A countertop meat grinder cools its motor with air drawn through a round 92 mm hole in a flat side cover of 1.5 mm stainless sheet. This part fills the hole, lets the air through with at least 3,000 mm² of free area, and keeps out a 12 mm test finger. It goes in from the outside by hand, and the cover has no other holes for it. Behind the cover's outer face there are 10 mm to the motor's cowl; outside, the panel is wiped with a wet cloth. The factory needs 1,500 a year.

At this volume a single-cavity polypropylene moulding pays, and it can carry its own fastening. A 98 mm rim, 2 mm proud, covers the edge of the hole, and a skirt of 91.7 mm centres it. The skirt reaches 9 mm back, 1 mm short of the cowl.

Two opposite tabs are cut free in the skirt. Their barbs reach 0.65 mm past the hole's edge and catch 1.7 mm behind the rim, so a 1.5 mm sheet has 0.2 mm to spare.

The mesh has ten bars each way at 8.5 mm pitch. The bars are 1.7 mm wide in front and 1.4 mm behind, which gives draft. The openings are 6.8 mm square, well under the finger, and leave about 3,700 mm². A 20 mm disc closes the middle.

CAD program (CadQuery, mm):

```python
"""Grille."""

import cadquery as cq

SHEET = 1.5
GRILLE_D = 98
GRILLE_HOLE = 92
GRILLE_PROUD = 2
GRILLE_PITCH, GRILLE_BARS, GRILLE_EYE, GRILLE_DEEP = 8.5, 10, 20, 6
SKIRT_R, SKIRT_WALL, SKIRT_L = GRILLE_HOLE / 2 - 0.15, 1.4, 9
TAB_W, TAB_SLOT, TAB_TIP, TAB_ROOT, BARB = 4.4, 1, SHEET + 0.2, SKIRT_L - 1.5, 0.8

inner, back = SKIRT_R - SKIRT_WALL, GRILLE_PROUD - GRILLE_DEEP

grille = cq.Workplane("XY")
for plane in ("XZ", "YZ"):
    for i in range(GRILLE_BARS):
        bar = (
            cq.Workplane(plane)
            .center((i - (GRILLE_BARS - 1) / 2) * GRILLE_PITCH, GRILLE_PROUD)
            .polyline([(-0.7, -GRILLE_DEEP), (0.7, -GRILLE_DEEP), (0.85, 0), (-0.85, 0)])
            .close()
            .extrude(GRILLE_D / 2, both=True)
        )
        grille = grille.union(bar)

eye = GRILLE_EYE / 2
ring = cq.Workplane("XY", origin=(0, 0, back)).circle(inner + 0.5).circle(eye - 1).extrude(GRILLE_DEEP)
hub = (
    cq.Workplane("XZ")
    .polyline([(0, back), (eye - 0.15, back), (eye, GRILLE_PROUD), (eye - 1.8, GRILLE_PROUD),
               (eye - 2, back + 1.5), (0, back + 1.5)])
    .close()
    .revolve(360, (0, 0, 0), (0, 1, 0))
)
skirt = (
    cq.Workplane("XZ")
    .moveTo(inner - 0.2, GRILLE_PROUD)
    .lineTo(GRILLE_D / 2 - 1, GRILLE_PROUD)
    .tangentArcPoint((1, -1))
    .lineTo(GRILLE_D / 2, 0)
    .lineTo(SKIRT_R, 0)
    .lineTo(SKIRT_R - 0.2, -SKIRT_L)
    .lineTo(inner, -SKIRT_L)
    .close()
    .revolve(360, (0, 0, 0), (0, 1, 0))
)
grille = grille.intersect(ring).union(hub).union(skirt)

# two barbed tabs that spring out behind the cover
tab = (
    cq.Workplane("YZ")
    .polyline([(SKIRT_R - 0.5, -TAB_ROOT), (SKIRT_R + BARB, -TAB_TIP - 0.5),
               (SKIRT_R + BARB, -TAB_TIP), (SKIRT_R - 0.5, -TAB_TIP)])
    .close()
    .extrude(TAB_W / 2, both=True)
)
grille = grille.union(tab).union(tab.mirror("XZ"))

tab_x, slot_x = TAB_W / 2, TAB_W / 2 + TAB_SLOT
slot = (
    cq.Workplane("XZ")
    .workplane(offset=inner - 1)
    .polyline([(-slot_x, 0), (slot_x, 0), (slot_x, -TAB_ROOT), (tab_x, -TAB_ROOT),
               (tab_x, -TAB_TIP), (-tab_x, -TAB_TIP), (-tab_x, -TAB_ROOT), (-slot_x, -TAB_ROOT)])
    .close()
    .extrude(SKIRT_WALL + 2)
)
result = grille.cut(slot).cut(slot.mirror("XZ"))
```
